Each of the fifteen screws that hold the deck of a small radio-controlled boat sits in a hole that leads into the dry hull, and this part closes that hole against splashes and brief dips. It goes into a pocket 7.4 mm across at its floor and 4 mm deep (5.2 mm at two of the screws), which widens by 0.6° a side toward the mouth. A 5.6 mm hole runs on from the floor to the screw, whose 5 mm head tapers to 3.3 mm at its top and can stand 0.2 mm above the floor, where it is less than 4 mm across. It is pushed in by thumb, must come out for repairs and go back, and 750,000 are needed a year.

The part has to seal, hold itself in and come out again, so it is soft and moulded in one piece from TPE. Only a band does the sealing. It is 7.64 mm across and 1.7 mm high, so the 7.4 mm pocket squeezes it by about 0.2 mm. A taper below the band leads it in.

Above the band the plug steps down to 6.4 mm. That leaves a gap of about 0.5 mm all round, where a pick can reach down to lift it. The top ends 4 mm up, level with the mouth of a 4 mm pocket, and is slightly raised in the middle.

The underside is hollow, 4.6 mm across and 2.3 mm deep. The top of a screw head that stands above the pocket's floor fits inside it, so the plug still seats. The hollow also lets the band give as it goes in. There is no undercut, so a plain two-part mould makes it.

The part in CadQuery (millimetres):

```python
"""Screw plug."""

import cadquery as cq

PLUG_D, PLUG_H = 7.4, 4


def turned(points, arc=360):
    """(radius, z) points revolved about z."""
    return cq.Workplane("XZ").polyline(points).close().revolve(arc, (0, 0, 0), (0, 1, 0))


plug = turned([
    (2.3, 0),
    (3.5, 0),
    (PLUG_D / 2 + 0.12, 0.5),
    (PLUG_D / 2 + 0.12, 2.2),
    (3.2, 2.2),
    (3.1, 3.5),
    (1.8, PLUG_H),
    (0, PLUG_H + 0.2),
    (0, 2.4),
    (2.2, 2.3),
])

result = plug
```
